Base of a robot's turning head that draws tape cartridges (0.2 kg, 105.4 wide) from slots. Origin: turning axis, upper face; u toward the slot, v across.

- Hub below: three M3 screws, radius 8, one at +u.
- Cartridge labels stand 103 from the axis on both sides; nothing may touch them.
- A slot's floor ends at u 106.5, up to 1.2 above the deck; a sagging cartridge must not catch.
- Turn motor on top: (-53.9, -26.3), pilot 22, M2.5 screws 23 square.
- Reach motor: axis v 35, 26 up, face u -71.5; boss 7, M2 screws ±6.5 across; 15 N thrust.
- Arm rail: M2 screws v 57.2, u -61.5, -1.5, 58.5.
- Hood: 2.9 screws u -30 and 50, v ±70.8.
- Stop pin 4 mm: (25, 0). Cable bush 6 mm: (-73, -49).
- Snap-in sensors 20 x 8: (-42, 15), long side along u; (-58.5, 2), along v.
- A barcode reader looks across the deck.
- 2,000 a year.

Everything on the head is placed from this plate, so all its holes belong in one sheet. I use stainless steel 304, 1.52 mm, cut by laser and folded once; the threads are then tapped in a jig. Cartridges rub on it and its front edge is ground, and stainless needs no coat there. It is blackened, so that it throws no light back at the reader.

The outline is a cropped polygon. Its farthest corner lies 99.3 mm from the axis before rounding, so it passes the labels with 3.7 mm to spare.

The front edge at u = 88 is ground at 20 degrees to a thickness of 0.4 mm. A cartridge that sags rides up this bevel.

A tab 22 mm wide is folded up for the reach motor. The thrust bends its root with 15 x 26.8 = 402 N mm; over 22 x 1.52² / 6 = 8.5 mm³ that is 47 MPa, far below yield.

The hub's screws are countersunk, because the cartridge slides over them.

The model, in CadQuery:

```python
"""Picker deck. x points at the slot; every corner stays within the circle between the two walls of cartridges.

z = 0 is the underside; the upper face, from which the brief measures, lies at z = 1.52.
"""

from math import cos, radians, sin, tan
import cadquery as cq

T2, BEND_R = 1.52, 1.6  # the sheet's thickness and its inner bend radius
B2 = T2 + BEND_R
CLEAR3 = 3.4
SIDES = (-1, 1)
PIN = 4
CART_W = 105.4
SNAP_HOLE = (20, 8)
TURN_SENSOR_AT = (-58.5, 2)
ARM_SENSOR_AT = (-42, 15)
CAP_HOLE = 6
RING_TEETH = 100
TURN_TEETH = 20
TURN_M = 1
HUB_SCREW_R = 8
TURN_PIN_R = 25
TURN_MOTOR_ANGLE = 206
NEMA11_HOLES = 23
DECK_NOSE = 88
DECK_BEVEL = (0.4, 20)
LEAD_HOLE_AT = (-73, -49)
RAIL_SCREWS = (-60, 0, 60)
RAIL_U = -1.5
RAIL_V = 57.2
SCREW_U = -71.5
SCREW_V = 35
SCREW_W = 26
SMALL_NUT_HOLES = 6.5
BODY_FEET, BODY_RIM = [(u, s * 70.8) for u in (-30, 50) for s in SIDES], 74.2

turn_motor_r = TURN_M * (RING_TEETH + TURN_TEETH) / 2
TURN_MOTOR_AT = (turn_motor_r * cos(radians(TURN_MOTOR_ANGLE)), turn_motor_r * sin(radians(TURN_MOTOR_ANGLE)))
motor_screws = [(TURN_MOTOR_AT[0] + i * NEMA11_HOLES / 2, TURN_MOTOR_AT[1] + j * NEMA11_HOLES / 2) for i in SIDES for j in SIDES]

root, v0, v1, side = SCREW_U + B2, SCREW_V - 11, SCREW_V + 11, BODY_RIM + 0.3
nose = [(56, side), (70, 70), (DECK_NOSE, 46)]
outline = [(u, -v) for u, v in nose] + nose[::-1] + [
    (-56, side), (-77, 62), (-77, v1 + 2), (root + 2, v1 + 2), (root + 2, v1), (root, v1), (root, v0),
    (root + 2, v0), (root + 2, v0 - 2), (-76, v0 - 2), (-80, -54), (-56, -side),
]

deck = (
    cq.Workplane("XY")
    .polyline(outline).close()
    .extrude(T2)
    .edges("|Z").filter(lambda e: abs(e.Center().x - root) > 3)
    .fillet(2)
)
deck = (
    deck.faces(">Z").workplane(origin=(0, 0, 0))
    .pushPoints([TURN_MOTOR_AT]).hole(22.2)
    .pushPoints(motor_screws).hole(2.9)
    .pushPoints(BODY_FEET).hole(CLEAR3)
    .pushPoints([(TURN_PIN_R, 0)]).hole(PIN)
    .pushPoints([LEAD_HOLE_AT]).hole(CAP_HOLE)
    .pushPoints([TURN_SENSOR_AT]).rect(*SNAP_HOLE[::-1]).cutThruAll()
    .pushPoints([ARM_SENSOR_AT]).rect(*SNAP_HOLE).cutThruAll()
    .pushPoints([(RAIL_U + u, RAIL_V) for u in RAIL_SCREWS]).hole(2)
    .polarArray(HUB_SCREW_R, 0, 360, 3).cskHole(CLEAR3, 5.5, 90)
)

# the cartridge's edge rides up this bevel
bevel = (
    cq.Workplane("XZ")
    .polyline([
        (DECK_NOSE, DECK_BEVEL[0]),
        (DECK_NOSE, T2),
        (DECK_NOSE - (T2 - DECK_BEVEL[0]) / tan(radians(DECK_BEVEL[1])), T2),
    ])
    .close()
    .extrude(CART_W, both=True)
)
deck = deck.cut(bevel)

# a square bend and its leg
top = T2 + SCREW_W + 6
k = cos(radians(45))
flange = (
    cq.Workplane("XZ", origin=(0, v1, 0))
    .moveTo(root, 0)
    .threePointArc((root - B2 * k, B2 - B2 * k), (SCREW_U, B2))
    .lineTo(SCREW_U, top)
    .lineTo(SCREW_U + T2, top)
    .lineTo(SCREW_U + T2, B2)
    .threePointArc((root - BEND_R * k, B2 - BEND_R * k), (root, T2))
    .close()
    .extrude(v1 - v0)
)
deck = deck.union(flange)

seat = cq.Workplane("YZ", origin=(SCREW_U, SCREW_V, T2 + SCREW_W))
deck = deck.cut(seat.circle(7.2 / 2).extrude(2, both=True))
deck = deck.cut(
    cq.Workplane("YZ", origin=(SCREW_U, SCREW_V, T2 + SCREW_W))
    .pushPoints([(s * SMALL_NUT_HOLES, 0) for s in SIDES])
    .circle(2.4 / 2)
    .extrude(2, both=True)
)

result = deck
```
